A cover must carry the next robot link on a gear reducer's output and steady the input shaft's tip. Heights z are from the outer face of the input cover, at the reducer's other end; the shaft sticks out beyond it.

- Below it: a steel gear ring, 50 h5 outside, top face z 27.5, exposed down to z 21.5. Two 2 mm dowels stand 1.7 mm proud at 0° and 180° on a 44 mm circle; 36 × 1 O-ring.
- Beneath it, from z 21.5: twelve M3 threads on that circle, 30° apart from 15°.
- The link centres on a 36 h7 pilot, 2.5 mm high, and uses eight threads. The other four, from 45°, keep the reducer closed without it.
- Ball bearing 5 × 13 × 4 at z 27.8 to 31.8 floats against a wave washer 0.8 mm high.
- Fitted last, by hand; up to z 40.
- 54 N m torque, 74 N m tilting.
- 40 g at most; 2,000 a year.

About 12.5 cm³ weighs 34 g in aluminium 6061-T6 and 98 g in steel, so the mass limit picks aluminium. The cover is turned from bar; dish, O-ring groove and holes are milled.

It goes on by hand, yet it has to centre the shaft's tip. Its skirt is therefore bored H6 for the h5 ring, a close slip fit, and overlaps the ring by 2.5 mm. The link seats on a flat face at z 33, 54 mm across, round a 36 h7 pilot. This wide face takes the tilting moment, and the pilot only centres.

Twelve 3.5 mm holes lead to the threads. Four have seats 3.2 mm deep, so 3 mm screw heads stay below the link's face. A dish inside the pilot saves 5 g. The bearing pocket reaches z 32.6, above the dish floor at z 32, so a conical boss rises there and leaves 1.5 mm of metal over the shaft's end.

CAD program (build123d, mm):

```python
"""Output cover."""

from math import radians, tan
from build123d import *

PILOT_PLAY = 0.02  # off the diameter of the link's h7 pilot
CAP_PLAY = 0.01  # the output cover goes on last, by hand: its skirt is bored H6 for an h5 ring
LEAD_IN = 0.4
EDGE = 0.2
DRILL_POINT, HOLE_CHAMFER = 140, 0.1
BOLT_HOLE_D, HOLE_MOUTH_D = 3.5, 3.8
DOWELS = 2
DOWEL_HOLE_D = 2.1
DOWEL_POCKET_DEPTH = 2.2
SCREWS, SCREW_START = 4, 45  # these keep the reducer closed without the link
SPLINE_D, SPLINE_TOP = 50, 27.5
SPIGOT_D = 38
CAP_D, CAP_Z, CAP_TOP = 54, 25, 33
PILOT_D, PILOT_TOP = 36, 35.5
DISH_D, DISH_Z, BOSS_D, BOSS_TOP = 32, 32, 18, 34.5  # both walls slope at 45 degrees
CAP_PCD, CAP_HOLES, CAP_START = 44, 12, 15
CAP_SEAT_D = 6
CAP_SEAT_DEPTH = 3.2
BEARING_695, BEARING_695_Z = (5, 13, 4, 7.6, 10.2), 27.8
BEARING_695_TOP = BEARING_695_Z + BEARING_695[2]
WASHER_GAP = 0.8
POCKET_Z = BEARING_695_TOP + WASHER_GAP
SUMP_D, SUMP_Z = 9, 33  # clears the shaft's end
SPLINE_ORING = (36, 1, 1.5, 0.8, SPIGOT_D)  # centred by the gland's wall, clear of the tooth roots


def pilot_r(d):
    return (d - PILOT_PLAY) / 2


def section(corners):
    """Half section to revolve. A corner is (r, z), or (r, z, c): a chamfer c, or a fillet if c is negative."""
    with BuildSketch(Plane.XZ, mode=Mode.PRIVATE) as sketch:
        with BuildLine():
            Polyline(*[corner[:2] for corner in corners], close=True)
        make_face()
        for r, z, c in (corner for corner in corners if len(corner) == 3):
            vertex = sketch.vertices().sort_by_distance((r, z, 0))[0]
            if c > 0:
                chamfer(vertex, c)
            else:
                fillet(vertex, -c)
    return sketch.sketch


def oring_groove(oring, face_z, way):
    """Section of a face groove that is sunk from face_z toward +z (way 1) or -z (way -1)."""
    _, _, width, depth, outside = oring
    r, floor = outside / 2 - width, face_z + way * depth
    return section([(r, face_z), (r + width, face_z), (r + width, floor), (r, floor)])


def blind_hole(d, depth, core=None):
    """A chamfered hole down from z = 0 to the drill's point; a tapped one goes on at its core's diameter and depth."""
    core_d, core_depth = core or (d, depth)
    step = [(d / 2, -depth), (core_d / 2, -depth)] if core else []
    point = core_d / 2 / tan(radians(DRILL_POINT / 2))
    with BuildPart(mode=Mode.PRIVATE) as hole:
        revolve(section([(0, 0), (d / 2 + HOLE_CHAMFER, 0), (d / 2, -HOLE_CHAMFER), *step,
                         (core_d / 2, -core_depth), (0, -core_depth - point)]), Axis.Z)
    return hole.part


seat, skirt, pilot = BEARING_695[1] / 2, (SPLINE_D + CAP_PLAY) / 2, pilot_r(PILOT_D)
pocket = blind_hole(DOWEL_HOLE_D, DOWEL_POCKET_DEPTH)
with BuildPart() as cover:
    revolve(section([
        (0, SUMP_Z), (SUMP_D / 2, SUMP_Z), (SUMP_D / 2, POCKET_Z), (seat, POCKET_Z), (seat, SPLINE_TOP, LEAD_IN),
        (skirt, SPLINE_TOP), (skirt, CAP_Z, LEAD_IN), (CAP_D / 2, CAP_Z, EDGE),
        (CAP_D / 2, CAP_TOP, LEAD_IN), (pilot, CAP_TOP), (pilot, PILOT_TOP, LEAD_IN), (DISH_D / 2, PILOT_TOP),
        (DISH_D / 2 - (PILOT_TOP - DISH_Z), DISH_Z), (BOSS_D / 2, DISH_Z),
        (BOSS_D / 2 - (BOSS_TOP - DISH_Z), BOSS_TOP), (0, BOSS_TOP),
    ]), Axis.Z)
    revolve(oring_groove(SPLINE_ORING, SPLINE_TOP, 1), Axis.Z, mode=Mode.SUBTRACT)
    with Locations((0, 0, SPLINE_TOP)), PolarLocations(CAP_PCD / 2, DOWELS):
        add(pocket, rotation=(180, 0, 0), mode=Mode.SUBTRACT)
    with Locations((0, 0, CAP_TOP)):
        with PolarLocations(CAP_PCD / 2, CAP_HOLES, CAP_START):
            CounterSinkHole(BOLT_HOLE_D / 2, HOLE_MOUTH_D / 2, counter_sink_angle=90)
        with PolarLocations(CAP_PCD / 2, SCREWS, SCREW_START):
            CounterSinkHole(CAP_SEAT_D / 2, CAP_SEAT_D / 2 + EDGE, CAP_SEAT_DEPTH, 90)

result = cover.part
```
